- Base of a small robot truck: carries motors, sensors and cells. 2,000 a year, indoors; truck and load weigh 0.33 kg.
- Datum: middle of the axle; x across, y to the tail. Top face 5 mm below the axle.
- Side plates: inner faces x ±27.5, 2.5 thick; slots 1.85 high, 7.25 long at y −30.9 and 19.25 long at y 50.1.
- Cab front: inner face y −45.3. The tail is open to y 73.
- Tyres: 44 diameter, inner faces x ±26.5. Hubs are hollow from x ±29, radius 12.3.
- Gearboxes, 12 wide, lie on top from x ±23.5 to ±32.5.
- M2 screws: (±19.7, ±10.2), (±13, 51). Nut spigots, 2.8 diameter: (0, −5.5), (±13.2, 44.2).
- Soldered pins: ultrasonic (0, −36.55), receiver (0, −40.5), microphone (−15.5, −32.8), line sensors (±5.6 and ±24.3, −31.2), motor sockets (±8.5, 9.6), servo (−18.6, 45), cell holders (±22.35, 19.3 and 32.8).

The board has to be both circuit and structure, so it is FR4, 1.6 mm thick, routed to its outline and drilled like any circuit board. It is 54.5 mm wide between the side plates, with two tabs a side that end flush with their outer faces. In the 1.85 mm slots they have 0.25 mm of play.

The tyres reach inside the side plates, so each flank has a bay back to x 25.5, which is 1 mm clear of the tyre. That would leave most of the gearbox hanging in the air. A tongue 15 mm wide therefore runs out under it to x 31.5, into the hollow hub. Its lower corner lies 7.5 mm to the side of the axle and 6.6 below it, so 10 mm from the centre, against a hub radius of 12.3.

The front edge stops 0.5 mm short of the cab front. M2 holes are 2.2 mm, and the nut spigots get 3 mm holes.

The part in build123d (millimetres):

```python
"""Chassis board. Its underside is z = 0, 6.6 below the axle; x and y are from the middle of the axle."""

from build123d import *

T = 2.5  # of the side plates, black cast acrylic; set to the measured sheet for each batch
PLAY = 0.25  # of a tab in its slot
INSIDE = 55  # between the side plates: the length of the pillars
HALF = INSIDE / 2
M2_HOLE = 2.2
FRONT_Y = -45.3
SADDLE_SCREW_X = 19.7
SADDLE_SCREW_Y = 10.2
BOARD_T = 1.6
BOARD_HALF, BOARD_Y0 = HALF - PLAY, -44.8
BOARD_Y1 = 64
BOARD_TABS = [(-30.9, 7, 3.4), (50.1, 19, 15.4)]  # y, length, mouth of the side plate's notch under it
WHEEL_BAY_X, WHEEL_BAY_Y, TONGUE_X, TONGUE_Y = 25.5, 24, 31.5, 7.5
PITCH = 2.54
RECEIVER_Y = -40.5
MIC_AT, MIC_PINS = (-15.5, -32.8), 1.9
SONAR_Y = FRONT_Y + 10  # front face of the module's board
SONAR_PINS_Y = SONAR_Y - 1.25
LINE_X = (-24.3, -5.6, 5.6, 24.3)
LINE_Y = -31.2
LINE_PINS = (PITCH, 2.8)
ZH_PITCH = 1.5
MOTOR_SOCKET_X, MOTOR_SOCKET_Y = 8.5, 9.6
SERVO_HEADER_AT = (-18.6, 45)
HOLDER_Y = (19.3, 32.8)
HOLDER_PINS = 44.7
CASTOR_Y = 51
CASTOR_HOLES = 26
COVER_FRONT_SCREW, COVER_REAR_SCREW = (0, -5.5), (13.2, 44.2)
SOLDER_NUT_HOLE = 3
SIDES = (1, -1)  # left, right


def row(count, pitch):
    return [(k - (count - 1) / 2) * pitch for k in range(count)]


def rounded(corners):
    """A polygon through (u, v, radius)."""
    with BuildSketch() as shape:
        with BuildLine():
            Polyline([c[:2] for c in corners], close=True)
        make_face()
        for u, v, radius in corners:
            if radius:
                fillet(shape.vertices().sort_by_distance((u, v, 0))[0], radius)
    return shape.sketch


COVER_SCREWS = [COVER_FRONT_SCREW, *[(s * COVER_REAR_SCREW[0], COVER_REAR_SCREW[1]) for s in SIDES]]


def board_outline():
    """The board's face, through (x, y, corner radius): two tabs a side, and a tongue under each gearbox that reaches into the hub."""
    ear = lambda y, length, _: [(BOARD_HALF, y - length / 2, 0.5), (HALF + T, y - length / 2, 0.3), (HALF + T, y + length / 2, 0.3), (BOARD_HALF, y + length / 2, 0.5)]
    half = [(BOARD_HALF, BOARD_Y0, 2), *ear(*BOARD_TABS[0]), (BOARD_HALF, -WHEEL_BAY_Y - 1, 0.5), (WHEEL_BAY_X, 1 - WHEEL_BAY_Y, 1),
            (WHEEL_BAY_X, -TONGUE_Y, 1), (TONGUE_X, -TONGUE_Y, 1), (TONGUE_X, TONGUE_Y, 1), (WHEEL_BAY_X, TONGUE_Y, 1),
            (WHEEL_BAY_X, WHEEL_BAY_Y - 1, 1), (BOARD_HALF, WHEEL_BAY_Y + 1, 0.5), *ear(*BOARD_TABS[1]), (BOARD_HALF, BOARD_Y1, 2)]
    return rounded(half + [(-x, y, r) for x, y, r in half[::-1]])


SADDLE_SCREWS = [(a * SADDLE_SCREW_X, b * SADDLE_SCREW_Y) for a in SIDES for b in SIDES]
CASTOR_SCREWS = [(s * CASTOR_HOLES / 2, CASTOR_Y) for s in SIDES]
PIN_HOLES = {  # plated holes by their drill; vias and the holes of the Type-C socket and the switch are in the copper's layout only
    1.0: [(x, SONAR_PINS_Y) for x in row(4, PITCH)] + [(SERVO_HEADER_AT[0], SERVO_HEADER_AT[1] + y) for y in row(3, PITCH)]
    + [(x, y) for x in row(2, HOLDER_PINS) for y in HOLDER_Y],
    0.9: [(x, RECEIVER_Y) for x in row(3, PITCH)],
    0.8: [(x + dx, LINE_Y + dy) for x in LINE_X for dx in row(2, LINE_PINS[0]) for dy in row(2, LINE_PINS[1])],
    0.7: [(s * MOTOR_SOCKET_X + x, MOTOR_SOCKET_Y) for s in SIDES for x in row(6, ZH_PITCH)] + [(MIC_AT[0] + x, MIC_AT[1]) for x in row(2, MIC_PINS)]}

with BuildPart() as board:
    with BuildSketch():
        add(board_outline())
        with Locations(*SADDLE_SCREWS, *CASTOR_SCREWS):
            Circle(M2_HOLE / 2, mode=Mode.SUBTRACT)
        with Locations(*COVER_SCREWS):
            Circle(SOLDER_NUT_HOLE / 2, mode=Mode.SUBTRACT)
        for drill, places in PIN_HOLES.items():
            with Locations(*places):
                Circle(drill / 2, mode=Mode.SUBTRACT)
    extrude(amount=BOARD_T)

result = board.part
```
